The cutter of a robotic mower hangs in a round cup that moves up and down through a hole in the sealed body's floor. This part closes the ring-shaped gap between them.

- Floor: 3 mm thick, its underside 124 mm above the ground, with a 92 mm hole.
- Cup: on the hole's axis, 80 mm in diameter at its lower end, 84 at its top. The lower end travels from 41 to 86 mm above the ground.
- Room below the floor: a well of 59 mm radius round the same axis.
- The cup neither turns nor tilts, and this part must not pull on it.
- Hose jets, wet grass and grit from below; outdoors for years.
- The guard under the cup comes off for cleaning without opening the seal.
- 15,000 a year.

A sliding seal on the cup would drag grass and grit along, so the gap gets a folding wall. EPDM stands weather and bends easily at 1.2 mm. It is pressed round a core and blown off it.

At the lowest cut the folds must span about 73 mm, at the highest 28. Five folds between 44 and 57 mm radius hold about 150 mm of wall, twice the longest span, so the rubber unfolds and never stretches. The crests stay inside the 59 mm well and the roots clear the cup.

At the top, a groove snaps into the floor's hole. It is 2.2 high for the 3 mm floor and 0.4 larger in radius than the hole, so it grips on three faces.

At the bottom, a cuff with a 79.4 bore stretches over the 80 mm cup. A low lip keeps a clamping tie on it. The cuff needs nothing from the guard, which can come off once the disc is off.

The part in CadQuery (millimetres):

```python
"""Bellows. A tie clamps its cuff on the cup, and its neck snaps into the chassis and grips it on three faces.
Drawn with the cup's lower end 81 above the ground; z = 0 lies 21 below that end, 60 above the ground."""

import math
import cadquery as cq

WALL = 3
CUT_Z = 60
CUP_Z = (21, 138)
CUP_D = 80
WELL_TOP = 124
WELL_HOLE_R = 46
BELLOWS_R, BELLOWS_FOLDS, BELLOWS_WALL, BELLOWS_CREST = (44, 57), 5, 1.2, 1.3  # 150 mm of wall for a span of 73 at the lowest cut
CUFF_Z = (CUP_Z[0] + 0.2, CUP_Z[0] + 8)
CUFF_R = CUP_D / 2 + 2


def turned(profile):
    """A solid of revolution about z from corners r, z or r, z, radius; the first corner is sharp."""
    count = len(profile)
    section = cq.Workplane("XZ").moveTo(*profile[0][:2])
    for k in range(1, count):
        p, a, b = (cq.Vector(*profile[j % count][:2]) for j in (k, k - 1, k + 1))
        if len(profile[k]) == 2:
            section = section.lineTo(p.x, p.y)
            continue
        radius = profile[k][2]
        into, out = (p - a).normalized(), (b - p).normalized()
        turn = into.getAngle(out)
        back = radius * math.tan(turn / 2)
        start, end = p - into * back, p + out * back
        middle = p + (out - into).normalized() * (radius / math.cos(turn / 2) - radius)
        section = section.lineTo(start.x, start.y).threePointArc((middle.x, middle.y), (end.x, end.y))
    return section.close().revolve(360, (0, 0, 0), (0, 1, 0))


def bellows_line(side):
    """One face of the bellows in section, upward: 1 the outer, -1 the inner."""
    low, high, shift, corners = CUFF_Z[1], WELL_TOP - CUT_Z - 2.4, side * BELLOWS_WALL / 2, []
    step = (high - low) / (2 * BELLOWS_FOLDS)
    for k in range(2 * BELLOWS_FOLDS + 1):
        r, half = BELLOWS_R[k % 2] + shift, BELLOWS_CREST + (shift if k % 2 else -shift)
        corners += [(r, low + k * step + way * half, half) for way in (-1, 1)]
    return corners[2:-2]


(foot, cuff), neck, hole, grip, bore = CUFF_Z, WELL_TOP - CUT_Z, WELL_HOLE_R, 0.4, CUP_D / 2 - 0.3
root, seat = cuff + BELLOWS_CREST, neck - 2.4 - BELLOWS_CREST
bellows = turned([
    (bore, foot), (CUFF_R + 0.8, foot), (CUFF_R + 0.8, foot + 1), (CUFF_R, foot + 1.3), (CUFF_R, root - BELLOWS_WALL / 2, 0.7), *bellows_line(1),
    (hole - 0.6, seat + BELLOWS_WALL / 2, 0.6), (hole - 0.6, neck - 1.6), (hole + 2.5, neck - 1.4), (hole + 2.5, neck + grip), (hole + grip, neck + grip),
    (hole + grip, neck + WALL - grip), (hole + 2, neck + WALL - grip), (hole - 0.5, neck + WALL + 2.2),
    (hole - 2.4, neck + WALL + 2.2), (hole - 2.4, seat - BELLOWS_WALL / 2, 1.8), *bellows_line(-1)[::-1], (bore + 0.9, root + BELLOWS_WALL / 2), (bore, cuff - 1),
])

result = bellows
```
